Technicians hang spring-clip test leads on this part, one at each wire terminal of a meter test block. It goes on a #10-32 stud, over the wire's lug and under a nut with a round foot 8.5 mm across. The terminal is a channel with a flat floor 8.9 mm wide; its walls are 11.3 mm apart inside, 9.2 mm high above the floor, and end 6.5 mm outward of the stud. The nut's hexagon is 9.5 mm across flats, and a socket 15 mm in outside diameter must still reach it above the walls. The next terminal is 20.6 mm away, and the part may reach 18 mm outward from the stud. A clip must not slide off when its lead is tugged. We use 200,000 a year, outdoors under a cover.

A flat foot with a raised tab gives the clip something to bite without getting in the way of the wrench. It is stamped from 1 mm brass, and the nut holds it.

The foot is 8.9 mm wide, so it lies flat between the channel's bends and can't swing far. It stays flat to 4.4 mm from the stud, just beyond the nut's foot. The tab then rises outward at 63°. At the top of the channel's walls it is about 9 mm from the stud's axis, clear of the socket, which reaches 7.5 mm. It reaches 14 mm outward in all.

Beyond the end of the channel the tab widens to 11 mm for the clip's jaws, which leaves 9.6 mm to the next ear. A 4.2 mm hole and three coined grooves, 0.2 mm deep, catch the clip's teeth. The grooves stop short of the hole and edges, and the upper corners are rounded to 1.5 mm.

The model, in FreeCAD:

```python
"""Test ear."""

import FreeCAD as App
import Part
from FreeCAD import Vector
from math import cos, radians, sin, tan

STUD_HOLE = 5
CHANNEL_T, CHANNEL_R = 1.5, 1.2
CHANNEL_W = 14.3
FLOOR_W = CHANNEL_W - 2 * (CHANNEL_T + CHANNEL_R)
EAR_T, EAR_R, EAR_W, EAR_L, EAR_ANGLE, EAR_FOOT = 1, 1, 11, 18.2, 63, 5.3
EAR_NECK, EAR_HOLE, EAR_HOLE_DOWN, EAR_CORNER = 2, 4.2, 4.3, 1.5
EAR_GROOVE_W, EAR_GROOVE_DEPTH = 1.4, 0.2  # coined grooves, in which a test clip's teeth catch
EAR_GROOVES = [(-3.8, EAR_HOLE_DOWN, 1.8), (3.8, EAR_HOLE_DOWN, 1.8), (0, 8, 9.4)]  # (x, down from the tip, length); they stop short of hole and edges
EAR = [
    Vector(0, -EAR_FOOT, EAR_T / 2),
    Vector(0, EAR_FOOT, EAR_T / 2),
    Vector(0, EAR_FOOT + EAR_L * cos(radians(EAR_ANGLE)), EAR_T / 2 + EAR_L * sin(radians(EAR_ANGLE))),
]


def both_sides(half):
    """A right half and its mirror image, as one row of corners from left to right."""
    return [(-x, *rest) for x, *rest in half[::-1]] + half


def bent(path, thickness, radius):
    """The section of a strip whose middle follows path, bent to an inside radius at its one corner."""
    start, corner, end = path
    along = (corner - start).normalize()
    onward = (end - corner).normalize()
    axis = along.cross(onward).normalize()
    # directions towards the inside of the bend: before, halfway and after
    n1 = axis.cross(along)
    n2 = axis.cross(onward)
    halfway = (n1 + n2).normalize()
    middle = radius + thickness / 2
    centre = corner - along * (middle * tan(along.getAngle(onward) / 2)) + n1 * middle

    def side(out):
        r = middle + out
        return [start - n1 * out, centre - n1 * r, centre - halfway * r, centre - n2 * r, end - n2 * out]

    a = side(thickness / 2)
    b = side(-thickness / 2)
    curves = [
        Part.LineSegment(a[0], a[1]),
        Part.Arc(a[1], a[2], a[3]),
        Part.LineSegment(a[3], a[4]),
        Part.LineSegment(a[4], b[4]),
        Part.LineSegment(b[4], b[3]),
        Part.Arc(b[3], b[2], b[1]),
        Part.LineSegment(b[1], b[0]),
        Part.LineSegment(b[0], a[0]),
    ]
    return Part.Face(Part.Wire([curve.toShape() for curve in curves]))


tab = App.Placement(EAR[-1], App.Rotation(Vector(1, 0, 0), EAR_ANGLE))

strip = bent(EAR, EAR_T, EAR_R).translated(Vector(-FLOOR_W / 2, 0, 0)).extrude(Vector(FLOOR_W, 0, 0))

corners = both_sides([(FLOOR_W / 2, EAR_NECK - EAR_L), (EAR_W / 2, 2 * EAR_NECK - EAR_L), (EAR_W / 2, 0)])
points = [Vector(x, y, -EAR_T / 2) for x, y in corners]
plate = Part.Face(Part.makePolygon(points + points[:1])).extrude(Vector(0, 0, EAR_T))
ear = strip.fuse(plate.transformed(tab.toMatrix())).removeSplitter()

tips = [tab.multVec(Vector(x, 0, 0)) for x in (-EAR_W / 2, EAR_W / 2)]
ear = ear.makeFillet(EAR_CORNER, [e for e in ear.Edges if any(e.CenterOfMass.distanceToPoint(tip) < 0.01 for tip in tips)])

cuts = [Part.makeCylinder(EAR_HOLE / 2, 2 * EAR_T, Vector(0, -EAR_HOLE_DOWN, -EAR_T))]
for x, down, length in EAR_GROOVES:
    corner = Vector(x - length / 2, -down - EAR_GROOVE_W / 2, EAR_T / 2 - EAR_GROOVE_DEPTH)
    cuts.append(Part.makeBox(length, EAR_GROOVE_W, EAR_T, corner))
for tool in cuts:
    ear = ear.cut(tool.transformed(tab.toMatrix()))
ear = ear.cut(Part.makeCylinder(STUD_HOLE / 2, 3 * EAR_T, Vector(0, 0, -EAR_T)))

result = ear
Part.show(result)
```
